- Body of a belt tensioner; carries a swinging arm and its spring.
- Datum: pivot axis; z = 0 at the unit's front, engine toward +z; angles anticlockwise seen from the engine.
- Engine: face at z 31.5; M8 bolts at radius 53, at 25.5°, 228.5°, 311.5°; pocket 88 mm diameter, 26 deep.
- Arm: bushing bore 24.15, z 6.3 to 43.8; rim inside radius 36.9, up to z 10.8. It stops with a lug face at 279° and a 21 mm wide block centred on 57°, both reaching z 18.5 outside radius 38; swings 36° anticlockwise.
- Spring: 6 mm square, mean radius 25.5, falling 6.8 a turn anticlockwise from z 47.5; tang to radius 36, centred 2.75 mm anticlockwise of 260°; 41 N·m, 250 N axially.
- Friction pad: radius 34.5, z 5.5 to 21.5, 1.6 kN.
- Retaining plate: top at z 4.5, 2.5 mm thick, 18.1 mm hexagon hole, never removed.
- -40 to 100 °C, salt; 100,000 a year.

One body has to join ears, spindle, friction wall and stops, so it is die cast in aluminium A380, with a 4 mm roof and a cup wall of about 5 mm. The 24 mm journal, the 69 mm friction wall and the 18 mm hexagon are machined in one set-up, which keeps them concentric.

The spindle is hollow, which avoids a thick lump in the casting. Nine roof ribs tie it to the wall and step down with the coil, so that they also bear on the first turn. The 11.5 mm window for the tang is open at the top, so the die forms it without a slide.

One bolt hole is 8.4 mm and locates; the other two are 10.5 mm and take up scatter. The lower end of the friction wall is a spigot of 36.5 mm radius, which reaches to z 5 inside the arm's rim and makes it hard for grit to enter there. Six tabs staked from the hexagon's end hold the plate without a screw.

CAD program (build123d, mm):

```python
"""Housing."""

from math import acos, asin, cos, degrees, hypot, radians, sin, tan
from build123d import *

WALL, RIB_W, CAST_EDGE, SMALL_EDGE = 4, 3, 1.5, 0.8
DRAFT = 1.5
CORE_DRAFT = 3
POCKET_DRAFT = 5
STOCK, LEAD_IN = 0.3, 0.5  # left on cast faces for machining; chamfer where a fit enters
TOP, CUP_R, CUP_EDGE, CUP_FOOT = 55, 39, 5.5, 3
FLANGE_Z, FLANGE_TOP, FLANGE_R, FLANGE_HOLLOW = 20, 29, 42.5, 2
EAR_CIRCLE_R, EAR_R, BOSS_R, BOSS_TOP, HOLE_CHAMFER = 53, 10, 9.7, 31.5, 0.3
EARS = {228.5: 8.4, 311.5: 10.5, 25.5: 10.5}  # angle: hole for an M8 bolt; the close one locates
FLANGE_SOLID = (55, 199)  # too narrow for a pocket between these angles
WINDOW_AT, WINDOW_W, WINDOW_Z, WINDOW_BACK, WINDOW_CORNER = 260, 11.5, 39, 30.5, 5
PAD_W, PAD_R, PAD_CORNER = 32, 40, 2.5
DISH_R, DISH_STEP, MOUTH_R, MOUTH_EDGE = 19, 0.3, 7.8, 10
SKIRT_Z, SKIRT_R = 12, 37.5
SPIGOT_Z, SPIGOT_R = 5, 36.5  # the skirt goes on down inside the arm's rim, a labyrinth all round
DRUM_D, DRUM_TOP, DRUM_DRAFT = 69, 23, 1.2  # the wall that the damper rubs
SPINDLE_D, SPINDLE_DRAFT, SPINDLE_ROOT, SHOULDER_D, SHOULDER_Z = 24, 0.7, 1.5, 35, 44  # cast with draft, machined straight
COLLAR_AF, COLLAR_CORNER, COLLAR_Z = 18, 3, 0.2  # the spindle's hexagon end keys the retaining plate
TAB_W, TAB_L, TAB_H = 6, 1.2, 1.3  # staked over the plate from each flat
GUIDE_AT, GUIDE_ANGLE, GUIDE_Z = 345, 20, 44.3  # the top coil lies on this curved seat, which keeps the tang in its window
ROOF_RIBS, ROOF_RIB_STEP, ROOF_RIB_W, ROOF_FILLET = 9, 30, 5, 4  # they carry the damper's side load from the spindle to the wall
CEILING = TOP - WALL
STOP_AT, STOP_Z, STOP_R, STOP_L, STOP_ROOT_L = 279, 13, 41.5, 10, 17.5
LUG_TOP = 18.5
BLOCK_W, REAR_STOP_Z, REAR_STOP_R = 21, 13.5, 42.6  # the arm's block meets a stop at each end of its travel
TRAVEL = 36
STOP_MID = (STOP_Z + LUG_TOP) / 2
ARM_AT = 57
RECESS_H = 6
WIRE = 6
TANG_Z = 47.5
TANG_BEND_R = 10
COIL_R, COIL_PITCH, COIL_ANGLE = 25.5, 6.8, 1737  # left-hand; it ends where the damper pushes the arm the same way as the belt
END_ANGLE = 180  # the last of the coil falls faster, so that the leg passes under it
LEG_Z = 12.5
TANG_SIDE = (WINDOW_W - WIRE) / 2
TANG_ANGLE = degrees(asin((TANG_SIDE + TANG_BEND_R) / (COIL_R + TANG_BEND_R)))
COIL_AT, EVEN_ANGLE = WINDOW_AT + TANG_ANGLE, COIL_ANGLE - END_ANGLE
END_PITCH = ((TANG_Z - LEG_Z) * 360 - COIL_PITCH * EVEN_ANGLE) / END_ANGLE
PLATE_T = 2.5
WASHER_T = 1.5
WASHER_Z = RECESS_H - WASHER_T
PLATE_Z = WASHER_Z - PLATE_T
TIP_BORE = 2 * (MOUTH_R - (TOP - DISH_STEP - COLLAR_Z) * tan(radians(DRAFT)))
UP = (Align.CENTER, Align.CENTER, Align.MIN)
DOWN = (Align.CENTER, Align.CENTER, Align.MAX)


def polar(r, angle):
    return r * cos(radians(angle)), r * sin(radians(angle))


def lean(height, angle=DRAFT):
    return height * tan(radians(angle))


def coil_z(angle, turn=0):
    """The height of the wire's middle where that turn of the spring passes that angle."""
    run = 360 * turn + (angle - COIL_AT) % 360
    return TANG_Z - (COIL_PITCH * min(run, EVEN_ANGLE) + END_PITCH * max(run - EVEN_ANGLE, 0)) / 360


def radius_of(edge):
    return hypot((edge @ 0.5).X, (edge @ 0.5).Y)


def edges_at(shape, z):
    return shape.edges().filter_by(lambda e: all(abs((e @ t).Z - z) < 1e-4 for t in (0, 0.5, 1)))


def section(*corners, plane=Plane.XZ):
    """An outline through (r, z) or (r, z, corner radius)."""
    with BuildSketch(plane) as outline:
        Polygon(*[c[:2] for c in corners], align=None)
        for r, z, radius in (c for c in corners if len(c) == 3):
            fillet(outline.vertices().sort_by_distance((r, z, 0))[0], radius)
    return outline.sketch


def turned(*corners):
    with BuildPart() as body:
        revolve(section(*corners))
    return body.part


def sector(inner, outer, start, end):
    with BuildSketch() as ring:
        with BuildLine():
            arcs = [CenterArc((0, 0), r, start, end - start) for r in (inner, outer)]
            for t in (0, 1):
                Line(arcs[0] @ t, arcs[1] @ t)
        make_face()
    return ring.sketch


def hexagon(across):
    with BuildSketch() as outline:
        RegularPolygon(across / 2, 6, major_radius=False, rotation=30)
        fillet(outline.vertices(), COLLAR_CORNER)
    return outline.sketch


def drafted(sketch, z, to, angle=DRAFT, edge=0):
    """Each face of a sketch extruded from one height to another with draft, and its far edge rounded."""
    solids = []
    for face in (Pos(0, 0, z) * sketch).faces():
        base = Plane((0, 0, z), z_dir=(0, 0, to - z))
        with BuildPart() as prism:
            extrude(face, abs(to - z), base.z_dir)
            draft(prism.faces().filter_by(Plane.XY, reverse=True), base, angle)
            if edge:
                fillet(edges_at(prism, to), edge)
        solids.append(prism.part)
    return solids


def lug(angle, *levels):
    """A lug or rib at that angle, lofted through rectangles (z, inner, outer, one side, other side)."""
    with BuildPart() as body:
        for z, inner, outer, a, b in levels:
            with BuildSketch(Plane.XY.offset(z).rotated((0, 0, angle))):
                with Locations(((inner + outer) / 2, (a + b) / 2)):
                    RectangleRounded(outer - inner, abs(b - a), SMALL_EDGE)
        loft(ruled=True)
    return body.part


def rib(angle, inner, outer, root, crest, width=RIB_W):
    grow = lean(abs(crest - root), CORE_DRAFT)
    return lug(angle, (root, inner - grow, outer + grow, -width / 2 - grow, width / 2 + grow), (crest, inner, outer, -width / 2, width / 2))


EAR_XY = [polar(EAR_CIRCLE_R, angle) for angle in EARS]


def flange_outline(margin=EAR_R):
    (left_at, _, back_at), (left, right, back) = EARS, EAR_XY
    swing = degrees(acos((FLANGE_R - EAR_R) / EAR_CIRCLE_R))
    with BuildSketch() as outline:
        with BuildLine():
            rear = CenterArc((0, 0), FLANGE_R - EAR_R, back_at + swing, left_at - back_at - 2 * swing)
            Polyline(rear @ 1, left, right)
            SagittaArc(right, back, FLANGE_HOLLOW)
            Line(back, rear @ 0)
        make_face()
        offset(amount=margin)
    return outline.sketch


def window():
    """The notch for the spring's tang, open to the top so that the die forms it without a slide."""
    low, high = (WINDOW_W / 2 + lean(z - TANG_Z) for z in (WINDOW_Z, TOP + 1))
    with BuildPart() as notch:
        extrude(section((-low, WINDOW_Z, WINDOW_CORNER), (low, WINDOW_Z, WINDOW_CORNER), (high, TOP + 1), (-high, TOP + 1), plane=Plane.YZ), FLANGE_R)
        split(bisect_by=Plane((WINDOW_BACK, 0, TOP), z_dir=(1, 0, lean(1, CORE_DRAFT))))
    return notch.part.rotate(Axis.Z, WINDOW_AT)


def housing_casting():
    drum, spindle, shoulder = DRUM_D / 2 - STOCK, SPINDLE_D / 2 + STOCK, SHOULDER_Z - STOCK
    tip, step, boss, sunk = COLLAR_Z - STOCK, WASHER_Z - STOCK, BOSS_TOP + STOCK, FLANGE_TOP - 1
    with BuildSketch() as pockets:  # under the flange
        add(flange_outline(EAR_R - RIB_W))
        Circle(CUP_R, mode=Mode.SUBTRACT)
        with Locations(*EAR_XY):
            Circle(EAR_R, mode=Mode.SUBTRACT)
        add(sector(SKIRT_R, EAR_CIRCLE_R, *FLANGE_SOLID), mode=Mode.SUBTRACT)
        fillet(pockets.vertices(), CAST_EDGE)
    with BuildSketch() as pad:
        Circle(PAD_R)
        with Locations(polar(PAD_R, WINDOW_AT)):
            Rectangle(PAD_R, PAD_W, rotation=WINDOW_AT, mode=Mode.INTERSECT)
        fillet(pad.vertices(), PAD_CORNER)
    with BuildPart() as housing:
        # Bosses and flange
        with Locations(*EAR_XY):
            add(turned((0, sunk), (EAR_R + 1, sunk), (EAR_R + 1, FLANGE_TOP), (BOSS_R, FLANGE_TOP, SMALL_EDGE),
                       (BOSS_R - lean(boss - FLANGE_TOP, CORE_DRAFT), boss, SMALL_EDGE), (0, boss)))
        add(drafted(flange_outline(), FLANGE_TOP, TOP), mode=Mode.INTERSECT)
        add(drafted(flange_outline(), FLANGE_TOP, FLANGE_Z, edge=CAST_EDGE))
        add(drafted(pockets.sketch, FLANGE_Z, FLANGE_TOP - WALL, POCKET_DRAFT, SMALL_EDGE), mode=Mode.SUBTRACT)
        # Pad round the window, cup, skirt and spigot
        add(drafted(pad.sketch, FLANGE_TOP, TOP - 0.1, edge=CAST_EDGE))
        fillet(edges_at(housing, FLANGE_TOP).filter_by(lambda e: radius_of(e) < PAD_R + 0.1), PAD_CORNER)
        add(turned((0, sunk), (CUP_R + CUP_FOOT, sunk), (CUP_R + CUP_FOOT, FLANGE_TOP), (CUP_R, FLANGE_TOP, CUP_FOOT),
                   (CUP_R - lean(TOP - FLANGE_TOP, 1), TOP, CUP_EDGE), (0, TOP)))
        add(turned((0, SPIGOT_Z), (SPIGOT_R - lean(SKIRT_Z - SPIGOT_Z), SPIGOT_Z), (SPIGOT_R, SKIRT_Z), (SKIRT_R, SKIRT_Z, SMALL_EDGE),
                   (SKIRT_R + lean(FLANGE_Z - SKIRT_Z, 2), FLANGE_Z, SMALL_EDGE), (CUP_R - 0.2, FLANGE_Z), (0, FLANGE_TOP)))
        # Free-arm stop; behind the cup, a second one and the load stop
        for angle, face, way, low, r in ((STOP_AT, 0, -1, STOP_Z, STOP_R), (ARM_AT, -BLOCK_W / 2, -1, REAR_STOP_Z, REAR_STOP_R),
                                         (ARM_AT + TRAVEL, BLOCK_W / 2, 1, REAR_STOP_Z, REAR_STOP_R)):
            levels = ((low, STOP_L), (FLANGE_Z, STOP_ROOT_L), (FLANGE_TOP, STOP_ROOT_L + 0.5))
            reach = turned((0, low), (r, low), (r + lean(FLANGE_TOP - low), FLANGE_TOP), (0, FLANGE_TOP))
            add(reach & lug(angle, *[(z, MOUTH_R, EAR_CIRCLE_R, face + way * lean(STOP_MID - z), face + way * length) for z, length in levels]))
        # Spring pocket, spindle, and roof ribs that step down and bear on the first coil
        add(turned((0, 0), (drum, 0), (drum, SPIGOT_Z), (drum - lean(CEILING - SPIGOT_Z, DRUM_DRAFT), CEILING, CAST_EDGE), (0, CEILING)), mode=Mode.SUBTRACT)
        add(turned((0, step), (spindle, step), (spindle + lean(shoulder - step, SPINDLE_DRAFT), shoulder, SPINDLE_ROOT), (SHOULDER_D / 2, shoulder),
                   (SHOULDER_D / 2 + lean(CEILING - shoulder, CORE_DRAFT), CEILING, ROOF_FILLET), (COIL_R, CEILING), (COIL_R, TOP), (0, TOP)))
        add(drafted(hexagon(COLLAR_AF + 2 * (STOCK + lean(step - tip, CORE_DRAFT))), step, tip, CORE_DRAFT))
        for angle in range(GUIDE_AT, GUIDE_AT + ROOF_RIBS * ROOF_RIB_STEP, ROOF_RIB_STEP):
            add(rib(angle, MOUTH_R, DRUM_D / 2, CEILING, coil_z(angle) + WIRE / 2, ROOF_RIB_W))
        seat = COIL_R - WIRE / 2 + lean(CEILING - coil_z(GUIDE_AT))
        add(drafted(sector(SPINDLE_D / 2, seat, GUIDE_AT - GUIDE_ANGLE / 2, GUIDE_AT + GUIDE_ANGLE / 2), CEILING, GUIDE_Z))
        # Hollow of the spindle with its trumpet mouth, window and cored holes
        add(turned((0, tip), (TIP_BORE / 2 - lean(STOCK), tip), (MOUTH_R, TOP - DISH_STEP, MOUTH_EDGE),
                   (DISH_R, TOP - DISH_STEP), (DISH_R + DISH_STEP, TOP), (0, TOP)), mode=Mode.SUBTRACT)
        add(window(), mode=Mode.SUBTRACT)
        fillet(housing.edges(Select.NEW).filter_by(lambda e: (e @ 0.5).Z > TOP - 1 or radius_of(e) > SKIRT_R), SMALL_EDGE)
        for xy, d in zip(EAR_XY, EARS.values()):
            with Locations((*xy, FLANGE_Z)):
                Cone(d / 2 - STOCK, d / 2 - STOCK - lean(boss - FLANGE_Z, CORE_DRAFT), boss - FLANGE_Z, align=UP, mode=Mode.SUBTRACT)
    return housing.part


staked = True

with BuildPart() as housing:
    add(housing_casting())
    # Machined journal, friction wall and hexagon, boss faces and bolt holes
    add(turned((0, -WALL), (0, COLLAR_Z), (SPINDLE_D / 2, COLLAR_Z), (SPINDLE_D / 2, SHOULDER_Z, SPINDLE_ROOT), (COIL_R, SHOULDER_Z), (COIL_R, DRUM_TOP),
               (DRUM_D / 2, DRUM_TOP), (DRUM_D / 2, SPIGOT_Z + LEAD_IN), (DRUM_D / 2 + LEAD_IN, SPIGOT_Z), (DRUM_D / 2, -WALL)), mode=Mode.SUBTRACT)
    with BuildSketch():
        Circle(COIL_R)
        add(hexagon(COLLAR_AF), mode=Mode.SUBTRACT)
    extrude(amount=WASHER_Z, mode=Mode.SUBTRACT)
    for xy, d in zip(EAR_XY, EARS.values()):
        with Locations((*xy, BOSS_TOP)):
            Cylinder(EAR_R, WALL, align=UP, mode=Mode.SUBTRACT)
            CounterSinkHole(d / 2, d / 2 + HOLE_CHAMFER, BOSS_TOP - FLANGE_Z, 90)
    if staked:  # each tab is pressed out of a dent in the spindle's end
        with Locations((0, 0, PLATE_Z)), PolarLocations(COLLAR_AF / 2, 6):
            Box(2 * TAB_L, TAB_W, TAB_H, align=DOWN)
        with Locations((0, 0, PLATE_Z - TAB_H)), PolarLocations(COLLAR_AF / 2, 6):
            Box(COLLAR_AF - TIP_BORE + 2 * TAB_L, TAB_W, WALL, align=DOWN, mode=Mode.SUBTRACT)

result = housing.part
```
